Turned by hand, this spindle raises and lowers the cutting unit of a robotic mower by 45 mm and must hold it there under vibration. Heights count from its seat in the chassis: a 1.6 mm thrust washer lies on the seat, and a 6.3 mm bore leads down through a 4 mm floor. Below the floor a wave washer, 2.8 mm high as fitted and pressing with 20 N, and a plain washer have to be kept on the spindle. The unit's lug is tapped M10 x 1.5 from 48 to 68 mm at the top of its travel, with a 10.6 mm counterbore up to 72 mm, where it needs a stop. A knob with a 7.9 mm bore sits above. The unit weighs about 30 N, and a hand may force the knob with 1 N m at either stop. It works among wet clippings; 30,000 a year.

The thread's pitch of 1.5 mm on a 9.03 mm pitch diameter gives a lead angle of 3 degrees, so the weight can't turn the spindle at rest. Under vibration the wave washer brakes it: with a friction of 0.2 at a radius of 3.8 mm its 20 N hold 15 N mm, while the weight turns with at most 30 x 1.5 / (2 x 3.14) = 7 N mm. Stainless steel 304 stands wet clippings. At this volume the blank is headed and the thread rolled, which asks for a 9.03 mm shank and leaves no chips.

A collar of 14 x 3 mm, upset in heading, is the upper stop for the lug and the seat for the knob. Above it a 14 mm length is knurled at 8 mm for the knob's press fit. The thread runs from the thrust washer to 3 mm below the collar, and the lug's counterbore takes the plain rest.

The foot is a 6 mm journal, tapped M3 so that a screw holds the washers. At the lower stop, 1 N m with a thread friction of 0.2, which the 60 degree flanks raise to 0.23, pulls with up to about 1,000 / (4.5 x 0.287) = 770 N. The M3 screw, at 5 mm², then sees 154 MPa and is the weakest link; the bored journal has 21 mm² left and sees 37 MPa.

The part in build123d (millimetres):

```python
"""Lead screw. Headed, with a rolled thread; its knurl is drawn plain.
z counts from the lawn: the seat in the chassis lies at 112, and the top of the lug, which is the carrier's, at 184"""

import math
from build123d import *

CARRIER_Z = (89, 184)
LEAD_D = 10
LEAD_PITCH = 1.5
LEAD_SEAT, LEAD_FLOOR, LEAD_JOURNAL, LEAD_WASHER, LEAD_WAVE = 112, 4, 6, 1.6, 2.8  # its foot in the chassis, between a washer and a wave washer that brakes it
LEAD_KNURL, LEAD_COLLAR = (8, 14), (14, 3)  # its knurled end, and the collar that is the carrier's upper stop: across, long


def tan(degrees):
    return math.tan(math.radians(degrees))


def turned(profile):
    """A solid of revolution about z from (r, z) corners."""
    return Solid.revolve(Plane.XZ * Face(Wire.make_polygon(profile)), 360, Axis.Z)


LEAD_FOOT, LEAD_TOP = LEAD_SEAT - LEAD_FLOOR - LEAD_WAVE, CARRIER_Z[1] + LEAD_COLLAR[1] + LEAD_KNURL[1]
LEAD_SHANK, LEAD_TAP = LEAD_D - 0.65 * LEAD_PITCH, (11, 13)  # the blank on which its thread is rolled; depth of the M3 in its foot, and of its drilled hole
LEAD_THREAD = (LEAD_SEAT + LEAD_WASHER, CARRIER_Z[1] - 2 * LEAD_PITCH)


def lead_screw_profile(thread=LEAD_D):
    """(r, z) from its foot to its top, with so much across its thread."""
    (start, end), stop, (collar, high), knurl = LEAD_THREAD, CARRIER_Z[1], LEAD_COLLAR, LEAD_KNURL[0]
    steps = [
        (0, LEAD_FOOT), (LEAD_JOURNAL - 0.8, LEAD_FOOT), (LEAD_JOURNAL, LEAD_FOOT + 0.4), (LEAD_JOURNAL, start), (thread, start), (thread, end), (LEAD_SHANK, end), (LEAD_SHANK, stop),
        (collar, stop), (collar, stop + high), (knurl, stop + high), (knurl, LEAD_TOP - 0.8), (knurl - 1.6, LEAD_TOP), (0, LEAD_TOP)]
    return [(d / 2, z) for d, z in dict.fromkeys(steps)]


tapped, drilled = (LEAD_FOOT + deep for deep in LEAD_TAP)
with BuildPart() as screw:
    with BuildSketch(Plane.XZ):
        Polygon(*lead_screw_profile(), align=None)
    revolve(axis=Axis.Z)
    add(turned([(0, LEAD_FOOT), (1.5, LEAD_FOOT), (1.5, tapped), (1.25, tapped), (1.25, drilled), (0, drilled + 1.25 / tan(59))]), mode=Mode.SUBTRACT)

result = screw.part
```
